Four small bearings sit side by side in an upright plate, flush with its front face. One piece must keep all four from coming out. Positions (sideways, height) are from the plate's bottom centre.

- Bearings: 624, 13 mm outside, inner ring 6.9 mm, at height 15 and ±8.5 and ±25.5.
- An M3 nut, 5.5 mm across flats, turns in front of each inner ring.
- M3 threads in the plate: (0, 8.5), (±34, 8.5), (±17, 21.5).
- Guide rods lie loose in 4 mm holes at height 5.5, in line with the bearings. They must not slide out either.
- Free height: from the base at 1 mm to rope sheaths at 25.5 mm. The plate is 76 mm wide.
- Thrust: up to 310 N forward on each bearing.
- Needed: 50 a year.

All the features lie in one plane, so this is a flat strip, laser-cut from 1.5 mm stainless 304 and tumbled to take off the burr. It measures 76 × 22 mm, and its lower edge covers the rod holes.

Each bearing hole is 10.5 mm. It laps 1.25 mm over the outer ring and stays about 2 mm clear of the turning nut's corners.

The strip bends between neighbouring screws, 17 mm apart sideways and 13 mm in height. It is worst off along a line through a bearing's centre that leans 17° from upright, 10 mm from the screw on each side. Half the thrust, 155 N, acts at that 10 mm, less 3.7 mm because the ring spreads the load: 0.98 N m. Along this line 12.5 × 1.5 mm remains beside the bearing hole, which gives about 208 MPa, against a yield of some 205 MPa. So at full thrust the strip's surface just reaches yield, with nothing to spare. To fold the strip takes about 1.5 times as much, and the clamped screw heads, left out of this sum, help it. The five 3.4 mm screw holes alternate low and high, so every bearing has a screw on each side.

The part in CadQuery (millimetres):

```python
"""Bearing retainer. Holds the front bearings' outer rings, and closes the guide rods' holes.
Its y is the height; the plate's bottom lies at y = 92.5."""

import cadquery as cq

PLATE_HALF_W = 39
UNIT_Y = (-25.5, -8.5, 8.5, 25.5)  # the bearings' places, sideways
SCREW_Z = 107.5
BETWEEN_Y = 17
RETAINER_T, RETAINER_Z, RETAINER_HOLE = 1.5, (95, 117), 10.5
RETAINER_SCREWS = [(k * BETWEEN_Y, SCREW_Z + (6.5 if k % 2 else -6.5)) for k in range(-2, 3)]
METRIC = {2: (0.4, 1.6, 2.4, 3.8, 2, 1.5, 0), 3: (0.5, 2.5, 3.4, 5.5, 3, 2.5, 6.72), 4: (0.7, 3.3, 4.5, 7, 4, 3, 8.96),
          5: (0.8, 4.2, 5.5, 8.5, 5, 4, 11.2), 6: (1, 5, 6.6, 10, 6, 5, 13.44), 8: (1.25, 6.8, 9, 13, 8, 6, 17.92),
          10: (1.5, 8.5, 11, 16, 10, 8, 22.4)}
RETAINER_HOLES = [*(((y, SCREW_Z), RETAINER_HOLE) for y in UNIT_Y), *((at, METRIC[3][2]) for at in RETAINER_SCREWS)]

strip = (
    cq.Workplane("XY")
    .moveTo(0, sum(RETAINER_Z) / 2)
    .rect(2 * (PLATE_HALF_W - 1), RETAINER_Z[1] - RETAINER_Z[0])
    .extrude(RETAINER_T)
    .edges("|Z")
    .fillet(2)
)
for at, d in RETAINER_HOLES:
    strip = strip.cut(cq.Workplane("XY").moveTo(*at).circle(d / 2).extrude(RETAINER_T))

result = strip
```
